A robot's forearm begins with a tube that rolls ±155° round a hose. Positions are from its bearings' front.

Behind:
- two bearings, bore 100, 26 long together; a gear clamps them from the rear (bore 83, web from 40.3 to 56, eight M5 on a 92 circle, a 5 mm dowel between two);
- an 80 mm shaft seal from 67 to 75, entered from the front.

Ahead:
- a fixed plate of bore 116, to 6;
- a V-ring on a 122 seat, 7 to 16;
- the beam at 129: spigot 86 by 3; at radius 51, M6 at 12, 120, 150, 180, 210, 240 and 348°, and a 6 mm dowel at 60° (beam's side 0°, top 90°);
- on the tube's outside, a zero mark at 180°, where the plate has a notch, and on top, at 23, an M4 thread for a customer's fitting.

Inside: a fixed sleeve 71 across from 82 to 10 behind; a coil of leads 94 across from 26 to 96 ahead.

Torque 90 N m, bending 200. 600 a year.

The inside is the awkward part: a 72 mm throat at the rear, an 86 mm mouth at the front, and between them a belly for the leads. Boring that through the mouth would be slow, so I cast the tube round a core. The belly is up to 114 wide against the 94 that the coil needs, and the wall round it stays about 9 thick under an outside that tapers from 134 to 122; it thins to about 7 at the bearings' front.

Strength is no issue: 200 N m on the 100 mm seat, which is hollowed to 86.5 at its front, is about 5 MPa. I choose ductile iron because it expands nearly like the bearings, so their fit and preload hold when warm.

The seats are ground in steps that shrink toward the rear, 100.01, 83.03 and 79.9, so bearings, gear and seal all go on from that end. A collar of 110 stops the bearings and passes through the plate's 116. The rear edge tapers to 75.5 and lifts the seal's lip.

The part in CadQuery (millimetres):

```python
"""Tubular shaft, along X with its front toward +X. The bearings' front is at x = 216; 0 degrees is +Y, and the top is +Z."""

import math
import cadquery as cq

LOOSE = 0.1  # the seal's seat is this much under 80
TIGHT = 0.01  # a bearing's pressed seat: k5 on a shaft, K7 in a bore
MARK_W = 2
PITCH = {5: 0.8, 6: 1}


def polar(r, angles):
    return [(r * math.cos(math.radians(a)), r * math.sin(math.radians(a))) for a in angles]


CASE_FRONT = 216
PLATE_FRONT = 222
FRONT_BEARING = (100, 125, 13, CASE_FRONT - 13)  # bore, outside, width, x
SEAL_4 = (80, 95, 8, 141)
SEAL_4_LEAD_IN = (75.5, 4)  # on the shaft, which goes in against the lip: diameter after DIN 3760, length
WHEEL_4_X = (160, 179)
WHEEL_4_PILOT = 83
WHEEL_4_SEAT = 176
WHEEL_4_PRESS = 0.03  # between the ground pilot and the ground bore
WHEEL_BOLTS, WHEEL_BOLT_D, WHEEL_BOLT_L = polar(46, range(0, 360, 45)), 5, 25
WHEEL_DOWEL, WHEEL_DOWEL_D, WHEEL_DOWEL_L = polar(46, (22.5,)), 5, 20
SHAFT_REAR, SHAFT_BORE, TUBE_REAR, TUBE_FRONT, TUBE_D, TUBE_MOUTH, RING_SEAT = 138, 72, 232, 345, (134, 122), 86, 122
BEAM_FLANGE = 357
BEAM_BOLTS, BEAM_BOLT_D, BEAM_BOLT_L = polar(51, (120, 150, 180, 210, 240, 12, 348)), 6, 25
BEAM_DOWEL, BEAM_DOWEL_D, BEAM_DOWEL_L, SEAM_DEEP = polar(51, (60,)), 6, 16, 0.5
TUBE_BOLT_X, TUBE_BOLT_D, TUBE_BOLT_SEAT = 239, 4, 66  # blanks a thread for a customer's fitting
TUBE_BOLT_FACE, TUBE_BOLT_FLOOR = 9, 53

# the threads' floors: a screw's length and 3.5 pitches from the seat of its head
WHEEL_BOLT_FLOOR = WHEEL_4_X[0] + WHEEL_BOLT_L + 3.5 * PITCH[WHEEL_BOLT_D]
BEAM_BOLT_FLOOR = BEAM_FLANGE - BEAM_BOLT_L - 3.5 * PITCH[BEAM_BOLT_D]

# profiles of (diameter, x[, corner radius])
SHAFT_OUTSIDE = (
    (SEAL_4_LEAD_IN[0], SHAFT_REAR),
    (SEAL_4[0] - LOOSE, SHAFT_REAR + SEAL_4_LEAD_IN[1]),
    (SEAL_4[0] - LOOSE, WHEEL_4_X[0] - 3),
    (WHEEL_4_PILOT - 1, WHEEL_4_X[0] - 2),
    (WHEEL_4_PILOT + WHEEL_4_PRESS, WHEEL_4_X[0] - 1),
    (WHEEL_4_PILOT + WHEEL_4_PRESS, WHEEL_4_SEAT),
    (FRONT_BEARING[0] - 1, WHEEL_4_SEAT),
    (FRONT_BEARING[0] + TIGHT, WHEEL_4_SEAT + 0.5),
    (FRONT_BEARING[0] + TIGHT, CASE_FRONT),
    (110, CASE_FRONT),
    (110, PLATE_FRONT + 1),
    (RING_SEAT, PLATE_FRONT + 1),
    (RING_SEAT, TUBE_REAR),
    (TUBE_D[0] - 2, TUBE_REAR),
    (TUBE_D[0], TUBE_REAR + 1),
    (TUBE_D[1], TUBE_FRONT - 0.5),
    (TUBE_D[1] - 1, TUBE_FRONT),
)
SHAFT_INSIDE = (
    (TUBE_MOUTH + 1, TUBE_FRONT),
    (TUBE_MOUTH, TUBE_FRONT - 0.5),
    (TUBE_MOUTH, 300),
    (SHAFT_BORE, 300),
    (SHAFT_BORE, SHAFT_REAR + 0.5),
    (SHAFT_BORE + 1, SHAFT_REAR),
)
SHAFT_ROOM = ((0, 196), (74, 196), (84, 204, 6), (84, 214, 8), (104, 230, 10), (114, 244, 10), (106, 321, 8), (TUBE_MOUTH - 5, 330), (0, 330))  # cored, with room for the leads' coil
SEAM = [(x, SEAM_DEEP - (TUBE_D[0] + (TUBE_D[1] - TUBE_D[0]) * (x - TUBE_REAR) / (TUBE_FRONT - TUBE_REAR)) / 2) for x in (TUBE_REAR - 2, TUBE_FRONT + 2)]  # along the side at 180 degrees; it is the zero mark of the tube's roll

shaft = (
    cq.Workplane("XY")
    .polyline([(x, d / 2) for d, x in SHAFT_OUTSIDE + SHAFT_INSIDE])
    .close()
    .revolve(360, (0, 0, 0), (1, 0, 0))
)

room_points = [(x, d / 2) for d, x, *_ in SHAFT_ROOM]
room_section = cq.Sketch().polygon(room_points + room_points[:1])
for d, x, *corner in SHAFT_ROOM:
    if corner:
        room_section = room_section.vertices(cq.selectors.NearestToPointSelector((x, d / 2, 0))).fillet(corner[0]).reset()
room = cq.Workplane("XY").placeSketch(room_section).revolve(360, (0, 0, 0), (1, 0, 0))
shaft = shaft.cut(room)

# the wheel's threads and dowel
wheel_face = cq.Workplane("YZ", origin=(WHEEL_4_SEAT, 0, 0))
shaft = shaft.cut(wheel_face.pushPoints(WHEEL_BOLTS).circle(WHEEL_BOLT_D / 2).extrude(WHEEL_BOLT_FLOOR - WHEEL_4_SEAT))
shaft = shaft.cut(wheel_face.pushPoints(WHEEL_DOWEL).circle(WHEEL_DOWEL_D / 2).extrude(WHEEL_DOWEL_L / 2))

# the beam's threads and dowel
beam_face = cq.Workplane("YZ", origin=(TUBE_FRONT, 0, 0))
shaft = shaft.cut(beam_face.pushPoints(BEAM_BOLTS).circle(BEAM_BOLT_D / 2).extrude(BEAM_BOLT_FLOOR - TUBE_FRONT))
shaft = shaft.cut(beam_face.pushPoints(BEAM_DOWEL).circle(BEAM_DOWEL_D / 2).extrude(-BEAM_DOWEL_L / 2))

# the fitting's thread, with its spot face
fitting_face = cq.Workplane("XY", origin=(TUBE_BOLT_X, 0, TUBE_BOLT_SEAT))
shaft = shaft.cut(fitting_face.circle(TUBE_BOLT_D / 2).extrude(TUBE_BOLT_FLOOR - TUBE_BOLT_SEAT))
shaft = shaft.cut(fitting_face.circle(TUBE_BOLT_FACE / 2).extrude(TUBE_D[0] - TUBE_BOLT_SEAT))

seam = (
    cq.Workplane("XY")
    .polyline([*SEAM, *((x, y - 3) for x, y in SEAM[::-1])])
    .close()
    .extrude(MARK_W / 2, both=True)
)
shaft = shaft.cut(seam)

result = shaft
```
